- Closes the round cable room on the underside of a robot's base, so that dirt stays out and the slack leads can rest on something.
- The opening is 336 mm across, in a face 4 mm above the floor.
- Six M4 threads in that face, evenly spaced on a 354 mm circle.
- The base stands on four pads; the nearest point of each is 188 mm from the centre.
- Nothing may touch the floor, screw heads included.
- A few kilos of cable at most; damp below. 500 wanted yearly.

Only 4 mm lie between the face and the floor, and the screw heads need most of that. An M4 button head is 2.2 mm high, so with a 1 mm sheet the stack is 3.2 mm and 0.8 mm stays free. A 2 mm sheet would put the heads on the floor.

The disc is 368 mm across. It laps the opening's rim by 16 mm all round, enough for the screw circle, and passes the pads with 4 mm to spare. Six holes of 5 mm let it find the threads without fuss.

Galvanised sheet stands up to damp without painting. The disc is simply laser-cut; the cut edge is bare, but it is out of reach under the base. With so little weight on it, it needs no beads or folds.

CAD program (build123d, mm):

```python
"""Floor cover. Closes the cable room under the base

The disc is drawn with z = 0 on the face that lies against the base, and z pointing down.
FLOOR_SCREWS is placed as in the base, with z = 0 on the floor and z pointing up.
"""

import math
from dataclasses import dataclass, replace
from build123d import *

RIGHT = Vector(1, 0, 0)
UP = Vector(0, 0, 1)
DOWN = -UP
PITCH = {3: 0.5, 4: 0.7, 5: 0.8, 6: 1, 8: 1.25, 10: 1.5, 12: 1.75, 36: 1.5}
FINE = 1  # pitch of fine threads
TAP_DRILL = {3: 2.5, 4: 3.3, 5: 4.2, 6: 5, 8: 6.8, 10: 8.5, 12: 10.2, 36: 34.5}
CLEARANCE = {3: 3.4, 4: 4.5, 5: 5.5, 6: 6.6, 8: 9, 10: 11, 12: 13.5}
HEAD = {3: 5.5, 4: 7, 5: 8.5, 6: 10, 8: 13, 10: 16, 12: 18}  # ISO 4762
DRILL_POINT = 140
PAD_H = 4
FLOOR_COVER = (368, 1)
COVER_WALL = 3


def seat(at, out, turn=0):
    """A mounting plane through a point, with z along out."""
    x = UP.cross(out) * math.copysign(1, out.X) if abs(out.X) > 1e-6 else RIGHT
    return Plane(at, x.rotate(Axis((0, 0, 0), out), turn), out)


def polar(r, angle):
    return r * math.cos(math.radians(angle)), r * math.sin(math.radians(angle))


def spots(plane, points):
    return tuple(plane.from_local_coords((*p, 0)) for p in points)


def outline(points, radius=0):
    """A closed polygon; a third number on a point is the radius of that corner."""
    with BuildSketch() as sketch:
        with BuildLine():
            Polyline([p[:2] for p in points], close=True)
        make_face()
        for p in points:
            if r := p[2] if len(p) > 2 else radius:
                fillet(sketch.vertices().sort_by_distance(p[:2])[0], r)
    return sketch.face()


def turned(profile, plane=Plane.XY):
    """A profile of (radius, height) revolved about the plane's z."""
    with BuildPart() as part:
        revolve(Plane(plane.origin, plane.x_dir, -plane.y_dir) * outline(profile), Axis(plane.origin, plane.z_dir))
    return part.solid()


@dataclass(frozen=True)
class Holes:
    """Like holes whose mouths look along out. kind: drill, ream, tap, or flat for a counterbore."""
    kind: str
    d: float
    depth: float
    points: tuple
    out: Vector
    through: bool = False
    fine: bool = False

    @property
    def pitch(self):
        return FINE if self.fine else PITCH.get(self.d, 0)

    @property
    def drill(self):
        return {"tap": self.d - FINE if self.fine else TAP_DRILL.get(self.d), "ream": round(self.d, 1) - (0.2 if self.d >= 4 else 0.1)}.get(self.kind, self.d)

    @property
    def drill_depth(self):
        spare = {"tap": math.ceil(2.5 * self.pitch), "ream": 1}.get(self.kind, 0)
        return self.depth if self.through else self.depth + spare

    def solids(self):
        profile = [(0, 0), (self.d / 2, 0), (self.d / 2, -self.depth)]
        if self.drill_depth > self.depth:
            profile += [(self.drill / 2, -self.depth), (self.drill / 2, -self.drill_depth)]
        point = 0 if self.through or self.kind == "flat" else self.drill / 2 / math.tan(math.radians(DRILL_POINT / 2))
        hole = turned([*profile, (0, -self.drill_depth - point)])
        return [seat(p, self.out) * hole for p in self.points]


@dataclass(frozen=True)
class Screws:
    """Like screws: points lie under the heads, and grip is the way from there to the tapped face."""
    d: float
    length: float
    grip: float
    points: tuple
    out: Vector
    standard: str = "ISO4762"

    def down(self, depth):
        return tuple(Vector(p) - self.out * depth for p in self.points)

    def shifted(self, by):
        return replace(self, points=tuple(Vector(p) + by for p in self.points))

    def clear(self):
        return Holes("drill", CLEARANCE[self.d], self.grip, self.down(0), self.out, through=True)

    def sunk(self, depth, d=None):
        return Holes("flat", d or HEAD[self.d] + 1, depth, self.down(-depth), self.out)

    def tapped(self, through=0):
        fine = self.standard == "DIN906"
        depth = through or self.length - self.grip + math.ceil(2 * (FINE if fine else PITCH[self.d]))
        return Holes("tap", self.d, depth, self.down(self.grip), self.out, bool(through), fine)


def cover_screws(plane, points, d, length, grip=COVER_WALL, standard="ISO4762"):
    return Screws(d, length, grip, spots(plane.offset(grip), points), plane.z_dir, standard)


FLOOR_POINTS = [polar(FLOOR_COVER[0] / 2 - 7, angle) for angle in range(0, 360, 60)]
FLOOR_SCREWS = cover_screws(seat(UP * PAD_H, DOWN), FLOOR_POINTS, 4, 8, FLOOR_COVER[1], "ISO7380")

with BuildPart() as part:
    with BuildSketch():
        Circle(FLOOR_COVER[0] / 2)
        with Locations(FLOOR_POINTS):
            Circle(CLEARANCE[FLOOR_SCREWS.d] / 2 + 0.25, mode=Mode.SUBTRACT)
    extrude(amount=FLOOR_COVER[1])

result = part.part
```
